We need a seal that keeps workshop dust out of the turning joint at the foot of a small robot arm. The fixed base has a ring groove in its top face, 124 mm in mean diameter, 3.2 mm wide and 2 mm deep; the turning part above has a flat milled face 1 mm over the groove's rim. The joint swings 170° each way at up to 180°/s, and drag should stay low. Make it for 500 arms a year, one in each.

The gap from groove floor to the running face is 2 + 1 = 3 mm. A plain ring squeezed between them would drag, so I use a thin lip on a foot.

The foot is about 2 mm wide and 1.5 mm high. It is bonded into the groove against its inner side, which leaves about 1 mm outside it for the lip to bend into. The lip is about 0.9 mm thick, leans outward and stands 3.4 mm high when free, so the face presses it down by 0.4 mm. That also takes up small errors in the seam.

At 63 mm radius and 180°/s the lip rubs at 0.2 m/s, which is slow for NBR. The ring is pressed in a shut rubber mould that parts at the lip's outer edge, so there is no undercut.

The model, in CadQuery:

```python
"""J1 face seal. Bonded into its groove; the lip, drawn free, presses on the machined face across the seam."""

import cadquery as cq

SEAM = 1
SEAL_WIDTH = 3.2
SEAL_DEPTH = 2
SEAL_SQUEEZE = 0.4
J1_SEAL_R = 62

inner, outer, top = 2 * J1_SEAL_R - SEAL_WIDTH + 0.2, 2 * J1_SEAL_R + SEAL_WIDTH - 0.2, SEAL_DEPTH + SEAM + SEAL_SQUEEZE

# corners as (diameter, z)
half_section = [(inner, 0), (inner + 3.8, 0), (inner + 4, 1.5), (outer, top), (outer - 2, top), (inner + 2, 1.5), (inner, 1.5)]

result = (
    cq.Workplane("XZ")
    .polyline([(d / 2, z) for d, z in half_section])
    .close()
    .revolve(360, (0, 0, 0), (0, 1, 0))
)
```
